Please design the padded layer of the waist belt for a back-support suit. It spreads strap pressure over the hips and carries everything sewn to the belt.

The datum is the centre of the back, at mid-height; distances run round the waist on the panel's outer face, where it measures 954 mm.
- A guide band 40 mm wide is sewn on at 127 to 165 mm on both sides.
- Hanger straps, 25 mm wide, cross at 242 mm on both sides. Each holds up a thigh cuff of about 0.2 kg.
- The front buckle's webbing, 25 mm wide, is sewn on at 346 to 384 mm on the left and 379 to 417 mm on the right.
- Binding tape laps every edge by 10 mm.

Leave 70 to 100 mm open in front for adjustment, and stay under 80 mm in height to clear ribs and thighs. It is worn outdoors, wet with rain and sweat, and washed. We need 3,000 a year.

The belt has to cushion, breathe and dry, so I use polyester spacer mesh 3 mm thick. The pattern is a plain strip, 870 mm long and 66 mm high. On a 954 mm waist that leaves 84 mm open in front, and both front straps land on the panel inside the binding.

The height follows from what is sewn on. With 10 mm of binding at each edge, 46 mm of flat mesh remains, which takes the 40 mm guide band.

The corners have a radius of 20 mm, so that the tape can be folded round them in one run. The strip is symmetrical and is cut flat; the wearer's waist gives it its curve. Mesh this thick is slow under a cutting head, so at 3,000 a year it is cut with a steel-rule die.

The part in CadQuery (millimetres):

```python
"""Belt panel, as worn. From the centre of the back, at mid-height, x runs to the wearer's right, y up and z out from the body."""

import math
import cadquery as cq

MESH = 3  # polyester spacer mesh; all levels count from its outer face
END_R = 20
FRONT_HALF, FRONT_BEND, FRONT_R, FRONT_RUN = 15, 18, 60, 100  # the same at the breastbone and at the belly
PAD_GAP = 42
WAIST = [(90, 90, 54), (72, 56, FRONT_RUN), (FRONT_BEND, FRONT_R, 0)]
BELT_H = 66


def polar(centre, radius, turned):
    """The point of a roll where the cloth has turned so far from the flat of the back."""
    angle = math.radians(turned)
    return centre[0] + radius * math.sin(angle), centre[1] + radius * math.cos(angle)


def reach(steps):
    """How far across a run of rolls (angle, radius, flat) goes."""
    across = turned = 0
    for angle, radius, run in steps:
        before, turned = turned, turned + math.radians(angle)
        across += radius * (math.sin(turned) - math.sin(before)) + run * math.cos(turned)
    return across


(side_angle, side_r, side_run), (flank_angle, flank_r, _), _ = WAIST
start = FRONT_HALF - reach(WAIST)
side = (start, -side_r)
flank = (start + side_r - flank_r, -side_r - side_run)
turned = side_angle + flank_angle

# The flat at the front stops short of the navel
end_run = FRONT_RUN + math.radians(FRONT_BEND) * FRONT_R + FRONT_HALF - PAD_GAP
end = polar(polar(flank, flank_r, turned), end_run, turned + 90 - 180 + 180)
end_inner = polar(end, -MESH, turned)

half = (
    cq.Workplane("XZ")
    .moveTo(0, 0)
    .lineTo(start, 0)
    .threePointArc(polar(side, side_r, side_angle / 2), polar(side, side_r, side_angle))
    .lineTo(*polar(flank, flank_r, side_angle))
    .threePointArc(polar(flank, flank_r, side_angle + flank_angle / 2), polar(flank, flank_r, turned))
    .lineTo(*end)
    .lineTo(*end_inner)
    .lineTo(*polar(flank, flank_r - MESH, turned))
    .threePointArc(
        polar(flank, flank_r - MESH, side_angle + flank_angle / 2),
        polar(flank, flank_r - MESH, side_angle),
    )
    .lineTo(*polar(side, side_r - MESH, side_angle))
    .threePointArc(polar(side, side_r - MESH, side_angle / 2), (start, -MESH))
    .lineTo(0, -MESH)
    .close()
    .extrude(BELT_H / 2, both=True)
)

# Rounded corners of the free end
half = (
    half.edges()
    .filter(lambda e: e.Length() < MESH + 0.01 and e.Center().z < -side_r)
    .fillet(END_R)
)

result = half.mirror("YZ", union=True)
```
